- Holds three sensors beside a pallet shuttle's side wall, under a cover.
- Datum: the wall's outer face, midway between two M8 screws 30 mm apart that already pass through the wall and can hold the shelf too. x outward, y along the wall, z up.
- One sensor looks outward: 31 x 20 x 11 mm, centred at x 35, y 0, M3 screws at x 28.5, y ±12.7.
- Two look upward: centred at x 19, y ±70, M3 screws at y ±47 and ±93.
- All three stand at z -14.
- Below: a bearing flange up to z -18, and its body up to z -22.
- Limits: cover at x 47 and z 12; wheels at y ±112.
- Vibration from rail gaps.
- 400 a year.

Between the sensors' feet and the bearing flange there are 4 mm. A 3 mm sheet fits with 1 mm to spare, and gives an M3 thread six pitches. So the sensors screw straight into the shelf, and there are no loose nuts to hold from below.

The part is an angle of DC01, laser-cut, bent once, tapped and zinc plated. Its upright leg is 60 mm wide and has two 9 mm holes for the wall's existing M8 screws, so it needs no threads of its own in the wall.

The shelf is 200 mm long and reaches x 42. That carries all six sensor screws, and leaves 5 mm to the cover and 12 mm to each wheel. Beyond the leg, the shelf's two wings start 12 mm out from the wall.

CAD program (CadQuery, mm):

```python
"""Side shelf, drawn where it sits in the shuttle: the brief's datum is at x 469, y 0, z 106 here, and the axes point the same way."""

import cadquery as cq

PLATE = 20
SHELF_T = 3
BEND_R = 2
CLEAR = {3: 3.4, 4: 4.5, 5: 5.5, 6: 6.6, 8: 9, 10: 11, 14: 16}
SIDE_IN = 449
SIDE_OUT = SIDE_IN + PLATE
DECK_Z = 120
DECK_SLOT_X = 488
DECK_SLOT_Y = 70
REST_SCREW_Z = 106
REST_SCREW_Y = 15
SIDE_SHELF_Z, SIDE_SHELF_Y, SIDE_SHELF_LEG = 92, 100, 30
CELL_SCREWS = 25.4
CELL_SCREW_BACK = 6.5
SIDE_CELL_X = 504
PALLET_SCREWS = 46


def both(values):
    return [s * v for v in values for s in (-1, 1)]


SIDE_CELL_HOLES = [(SIDE_CELL_X - CELL_SCREW_BACK, u) for u in both([CELL_SCREWS / 2])] + [(DECK_SLOT_X, y + u) for y in both([DECK_SLOT_Y]) for u in both([PALLET_SCREWS / 2])]

# The bent strip, full width
shelf = (
    cq.Workplane("XZ")
    .polyline([
        (SIDE_OUT, DECK_Z - 4),
        (SIDE_OUT, SIDE_SHELF_Z - SHELF_T),
        (SIDE_CELL_X + 7, SIDE_SHELF_Z - SHELF_T),
        (SIDE_CELL_X + 7, SIDE_SHELF_Z),
        (SIDE_OUT + SHELF_T, SIDE_SHELF_Z),
        (SIDE_OUT + SHELF_T, DECK_Z - 4),
    ])
    .close()
    .extrude(SIDE_SHELF_Y, both=True)
    .edges("<X and <Z")
    .fillet(BEND_R + SHELF_T)
    .edges(cq.selectors.NearestToPointSelector((SIDE_OUT + SHELF_T, 0, SIDE_SHELF_Z)))
    .fillet(BEND_R)
)

# Only the middle keeps its upright leg
beside_leg = (
    cq.Workplane("XY")
    .pushPoints([(SIDE_OUT, y) for y in both([(SIDE_SHELF_LEG + SIDE_SHELF_Y) / 2])])
    .rect(2 * 12, SIDE_SHELF_Y - SIDE_SHELF_LEG)
    .extrude(DECK_Z)
)

# Screw holes through the leg and the shelf
rest_holes = (
    cq.Workplane("YZ", origin=(SIDE_OUT, 0, 0))
    .pushPoints([(y, REST_SCREW_Z) for y in both([REST_SCREW_Y])])
    .circle(CLEAR[8] / 2)
    .extrude(SHELF_T)
)
cell_holes = (
    cq.Workplane("XY", origin=(0, 0, SIDE_SHELF_Z))
    .pushPoints(SIDE_CELL_HOLES)
    .circle(3 / 2)
    .extrude(-SHELF_T)
)

result = shelf.cut(beside_leg).cut(rest_holes).cut(cell_holes)
```
